This rocking arm joins one drive wheel and one castor of a 100 kg indoor robot. Datum: floor under the drive axle, on the robot's centreline; x outboard, y forward, z up, in mm.

- Hub motor: fixed M14 x 1.5 axle at y 0, z 85, flats 11 apart facing fore and aft, shoulder at x 153. A 95 mm brake fills the space outboard. Tyre centre at x 201.5.
- Pivot: 14 mm pin at y 70, z 85, in flanged bushes 16 mm outside; flange seats at x 153 and 104.
- Castor: 60 mm square plate, holes 46 apart for M5 studs pressed into the arm, top at z 122, swivel at x 105, y 156. Wheels sweep 79 mm round it, up to z 100.
- Damper eye: y -58, z 95, outboard of x 153, M6 screw, 1 kN.
- End stops: 25.4 mm rubber rings on a 10 mm stem at x 126, y -36, facing each other at z 55.8 and 83.5. Travel: 6 degrees nose up, 5 down.
- Loads: 350 N on the wheel, 17.5 N m on the axle, and 490 N on the castor in the hardest braking.
- 1,000 a year.

All interfaces lie on a few flat planes, so one folded sheet can hold them: 4.76 mm S355MC, laser-cut, bent and zinc plated. This cold-forming grade takes the bends' inside radius of 4.76 mm, at which plain S355 may crack. The web's outer face is the plane x 153, for axle, outer bush and damper. A roof folds in at z 122 over the castor, a cheek drops from it to the inner bush, and a foot folds in between the rubber rings.

The wheel stands 51 mm outside the web's middle, so 350 N twists it with 18 N m. The roof therefore runs back to y -18, past the axle, and ties the web. Loaded inside corners have a 2.5 mm radius. Over the castor the web's lower edge is at z 106, 6 mm above the wheels.

The axle hole is a double D, 0.2 mm over the axle, so its flats take the motor's torque. Both 16 mm bush seats are reamed in line after bending, since folds alone would not align them. The foot's 17 mm hole leaves 3.5 mm round the stem for the arm's swing.

The model, in CadQuery:

```python
"""Left wheel carrier: the right one, mirrored at the end, so that outboard is -x in the result."""

import math
import cadquery as cq

HEAVY = 4.76
STUD_HOLE = 5
SIDES = (1, -1)
UP = (0, 0, 1)
DOWN = (0, 0, -1)
RIGHT = (1, 0, 0)
LEFT = (-1, 0, 0)
BASE_Z = 46
WHEEL_D = 170
AXLE_Z = WHEEL_D / 2
AXLE_X = 153
AXLE_THREAD = 14
AXLE_FLATS = 11
CASTOR_D = 100
CASTOR_H = 122
CASTOR_PLATE = 60
CASTOR_HOLES = 46
LEAD_X = 105
LEAD_Y = 156
ROCKER_Y = 70
ROCK_UP = 6
CHEEK_X = 104
CHEEK_R = 12
ROCKER_ROOF_Y, ROCKER_ROOT_R = -18, 2.5  # the roof runs back past the axle and keeps the web from twisting
PIN_D = 14
BUFFER_X = 126
BUFFER_Y = -36
BUFFER_D = 25.4
BUFFER_T = 5
BUFFER_STEM = 10
STRUT_Y = -58
STRUT_Z = 95
STRUT_HOLE = 6.1
BASE_TOP = BASE_Z + HEAVY


def tan(degrees):
    return math.tan(math.radians(degrees))


def level(z):
    return cq.Workplane("XY", origin=(0, 0, z))


def across(x):
    """The plane at x, sketched in y and z."""
    return cq.Workplane("YZ", origin=(x, 0, 0))


def edges_at(body, points):
    """The edges whose middles lie at the points."""
    return body.newObject([body.edges(cq.selectors.NearestToPointSelector(p)).val() for p in points])


def flange(at, out, up, width, high, t=HEAVY):
    """A square bend and its flange: the middle of its outer corner, the ways out and up, its width and height."""
    plane = cq.Plane(origin=at, xDir=out, normal=cq.Vector(*out).cross(cq.Vector(*up)))
    return (
        cq.Workplane(plane)
        .moveTo(-3 * t, 0)
        .lineTo(-2 * t, 0)
        .tangentArcPoint((0, 2 * t), relative=False)
        .lineTo(0, high)
        .lineTo(-t, high)
        .lineTo(-t, 2 * t)
        .tangentArcPoint((-2 * t, t), relative=False)
        .lineTo(-3 * t, t)
        .close()
        .extrude(width / 2, both=True)
    )


BUFFER_ARM = ROCKER_Y - BUFFER_Y + BUFFER_D / 2  # the rocker's foot meets the rings at their rear edges
FOOT_Z = AXLE_Z + (BASE_TOP + BUFFER_T - AXLE_Z + BUFFER_ARM * tan(ROCK_UP)) * math.cos(math.radians(ROCK_UP))
ROCKER_TOP = CASTOR_H + HEAVY


def make_wheel_carrier():
    """The right rocker. Its web holds the hub motor's axle, its roof the leading castor; web and cheek turn on the pivot, the foot works between two rubber rings, and the tail takes the strut."""
    seat, side, bend = CASTOR_PLATE / 2 + 3, 18, 3 * HEAVY
    back, nose, tail, skirt = ROCKER_Y - side, LEAD_Y + seat, BUFFER_Y - side, CASTOR_D + 6
    low = ROCKER_TOP - bend
    relief_y, relief_z = BUFFER_Y + side + 1.25 * HEAVY, FOOT_Z + bend
    roof_mid, web_mid = CASTOR_H + HEAVY / 2, AXLE_X - HEAVY / 2

    # roof
    roof = level(CASTOR_H).polyline([
        (CHEEK_X + bend, ROCKER_ROOF_Y),
        (AXLE_X - bend, ROCKER_ROOF_Y),
        (AXLE_X - bend, nose),
        (LEAD_X - seat, nose),
        (LEAD_X - seat, LEAD_Y - seat),
        (CHEEK_X + bend, ROCKER_Y + side + 8),
    ]).close().extrude(HEAVY)
    roof = edges_at(roof, [
        (CHEEK_X + bend, ROCKER_ROOF_Y, roof_mid),
        (LEAD_X - seat, nose, roof_mid),
        (LEAD_X - seat, LEAD_Y - seat, roof_mid),
    ]).fillet(6)

    # web, with the relief beside the foot's bend
    web = across(AXLE_X).polyline([
        (tail, relief_z),
        (relief_y, relief_z),
        (relief_y, FOOT_Z),
        (ROCKER_Y + CHEEK_R, FOOT_Z),
        (LEAD_Y - 42, skirt),
        (nose, skirt),
        (nose, low),
        (ROCKER_ROOF_Y, low),
        (STRUT_Y - 10, STRUT_Z + 10),
        (STRUT_Y - 10, STRUT_Z - 10),
        (tail, STRUT_Z - 10),
    ]).close().extrude(-HEAVY)
    web = edges_at(web, [(web_mid, ROCKER_Y + CHEEK_R, FOOT_Z)]).fillet(8)
    web = edges_at(web, [(web_mid, LEAD_Y - 42, skirt)]).fillet(10)
    web = edges_at(web, [(web_mid, nose, skirt)]).fillet(5)
    web = edges_at(web, [(web_mid, STRUT_Y - 10, STRUT_Z + s * 10) for s in SIDES]).fillet(9)

    # cheek
    cheek = across(CHEEK_X).polyline([
        (back, low),
        (ROCKER_Y - CHEEK_R, AXLE_Z),
        (ROCKER_Y + CHEEK_R, AXLE_Z),
        (ROCKER_Y + side, low),
    ]).close().extrude(HEAVY)
    cheek = cheek.union(across(CHEEK_X).center(ROCKER_Y, AXLE_Z).circle(CHEEK_R).extrude(HEAVY))

    carrier = (
        roof
        .union(flange((AXLE_X, (ROCKER_ROOF_Y + nose) / 2, ROCKER_TOP), RIGHT, DOWN, nose - ROCKER_ROOF_Y, bend))
        .union(flange((CHEEK_X, ROCKER_Y, ROCKER_TOP), LEFT, DOWN, 2 * side, bend))
        .union(web)
        .union(cheek)
        .union(flange((AXLE_X, BUFFER_Y, FOOT_Z), DOWN, LEFT, 2 * side, AXLE_X - BUFFER_X + 15))
    )

    roots = [(web_mid, y, z) for y, z in ((ROCKER_ROOF_Y, low), (BUFFER_Y + side, relief_z), (relief_y, relief_z))]
    roots += [(CHEEK_X + bend, ROCKER_Y + s * side, roof_mid) for s in SIDES]
    carrier = edges_at(carrier, roots).fillet(ROCKER_ROOT_R)

    axle = across(AXLE_X).center(0, AXLE_Z).circle((AXLE_THREAD + 0.2) / 2).extrude(-HEAVY)
    flats = across(AXLE_X).center(0, AXLE_Z).rect(AXLE_FLATS + 0.2, AXLE_THREAD + 1.2).extrude(-HEAVY)
    pivot = across(CHEEK_X).center(ROCKER_Y, AXLE_Z).circle((PIN_D + 2) / 2).extrude(AXLE_X - CHEEK_X)
    stem = level(FOOT_Z).center(BUFFER_X, BUFFER_Y).circle((BUFFER_STEM + 7) / 2).extrude(HEAVY)
    strut = across(AXLE_X).center(STRUT_Y, STRUT_Z).circle(STRUT_HOLE / 2).extrude(-HEAVY)
    studs = (
        level(CASTOR_H)
        .center(LEAD_X, LEAD_Y)
        .rarray(CASTOR_HOLES, CASTOR_HOLES, 2, 2)
        .circle(STUD_HOLE / 2)
        .extrude(HEAVY)
    )
    return (
        carrier
        .cut(axle.intersect(flats))
        .cut(pivot)  # H7 for the bushes, reamed in line
        .cut(stem)
        .cut(strut)
        .cut(studs)
    )


part = make_wheel_carrier()

result = part.mirror("YZ")
```
